- Drives a small propeller's gear from a toy-size motor, at a reduction of about 3.1.
- Datum: the motor's front face, on its axis; mm.
- Motor shaft: plain steel, 0.8 diameter, 5.0 long. A fixed wall takes the first 1.35.
- Mating gear: acetal crown gear, 28 teeth, module 0.3, 20°. Its axis crosses the motor's at a right angle 9.4 ahead. Its teeth lie from 4.8 to 5.4 ahead, with their roots 1.88 and their tips at least 1.15 from the motor's axis while the propeller lifts. At rest the gear can sink 0.1 toward that axis.
- The crown gear's hub starts 7.85 ahead.
- Torque 0.83 mN·m at most, speed up to 48,000 rpm, dry running.
- 200,000 needed each year; it must go on by pressing alone.

With 28 teeth on the gear, a ratio of 3.1 asks for 9 here. At a pitch radius of 1.35 mm the greatest tooth force is 0.83 / 1.35 = 0.6 N, which a moulded plastic tooth can carry. I choose PA6, a different plastic from the acetal gear, because the pair runs dry.

So few teeth are thin at the foot. A profile shift of 0.25 thickens them at the pitch circle from 0.47 to 0.53 mm. The tip radius of 1.72 mm stays 0.16 mm clear of the gear's roots in flight, and 0.06 mm when the gear has sunk. The root radius of 1.0 mm clears the gear's tips by 0.15 and 0.05 mm.

The pinion is 3.5 mm long and sits from 2.4 to 5.9 mm ahead of the motor. It grips 2.6 mm of shaft and reaches past the gear's teeth. Only 0.6 mm of wall is left under the tooth roots, so a plain tight bore could split it. The bore is 0.79 mm, and three small round ribs in it crush on the shaft.

CAD program (FreeCAD, mm):

```python
"""Pinion. Its axis is z, which points away from the motor; z = 0 is its end toward the motor, 2.4 ahead of the motor's front face."""

import math
import FreeCAD as App
import Part
from FreeCAD import Vector

GAP = 0.1
MODULE = 0.3
PINION_TEETH = 9
PRESSURE_ANGLE = 20
SHIFT = 0.25
PINION_LENGTH = 3.5
PINION_TIP_R = 1.72
PINION_ROOT_R = 1.0
PINION_BORE, PINION_RIBS, PINION_RIB, PINION_RIB_R = 0.79, 3, 0.04, 0.12  # a light press, and round ribs in the bore that crush on the motor's shaft


def tan(degrees):
    return math.tan(math.radians(degrees))


def polar(r, degrees):
    return Vector(r * math.cos(math.radians(degrees)), r * math.sin(math.radians(degrees)), 0)


def lead_in(x, y, d, z, way, size=0.3):
    """The chamfer at the mouth of a bore of diameter d, which runs from z up (1) or down (-1)."""
    return Part.makeCone(d / 2 + size, d / 2 - GAP, size + GAP, Vector(x, y, z), Vector(0, 0, way))


PINION_BASE_R = MODULE * PINION_TEETH / 2 * math.cos(math.radians(PRESSURE_ANGLE))


def pinion_half_tooth(r):
    """Half the angle of a pinion tooth at radius r, in radians; its flanks are radial under the base circle."""
    involute = lambda a: math.tan(a) - a
    at_pitch = (math.pi / 2 + 2 * SHIFT * tan(PRESSURE_ANGLE)) / PINION_TEETH
    return at_pitch + involute(math.radians(PRESSURE_ANGLE)) - involute(math.acos(min(PINION_BASE_R / r, 1)))


flank = lambda r, tooth, side: polar(r, 360 * tooth / PINION_TEETH + side * math.degrees(pinion_half_tooth(r)))
half_way = (PINION_BASE_R + PINION_TIP_R) / 2

edges = []
for k in range(PINION_TEETH):
    for side in (-1, 1):
        edges.append(Part.LineSegment(flank(PINION_ROOT_R, k, side), flank(PINION_BASE_R, k, side)).toShape())
        edges.append(Part.Arc(*(flank(r, k, side) for r in (PINION_BASE_R, half_way, PINION_TIP_R))).toShape())
    tip_middle = polar(PINION_TIP_R, 360 * k / PINION_TEETH)
    root_middle = polar(PINION_ROOT_R, 360 * (k + 0.5) / PINION_TEETH)
    edges.append(Part.Arc(flank(PINION_TIP_R, k, -1), tip_middle, flank(PINION_TIP_R, k, 1)).toShape())
    edges.append(Part.Arc(flank(PINION_ROOT_R, k, 1), root_middle, flank(PINION_ROOT_R, k + 1, -1)).toShape())
profile = Part.Face(Part.Wire(Part.sortEdges(edges)[0]))
pinion = profile.extrude(Vector(0, 0, PINION_LENGTH))

bore = Part.makeCylinder(PINION_BORE / 2, PINION_LENGTH)
for i in range(PINION_RIBS):
    center = polar(PINION_BORE / 2 - PINION_RIB + PINION_RIB_R, 360 * i / PINION_RIBS)
    bore = bore.cut(Part.makeCylinder(PINION_RIB_R, PINION_LENGTH, center))
pinion = pinion.cut(bore)
pinion = pinion.cut(lead_in(0, 0, PINION_BORE, 0, 1, 0.1))

result = pinion
Part.show(result)
```
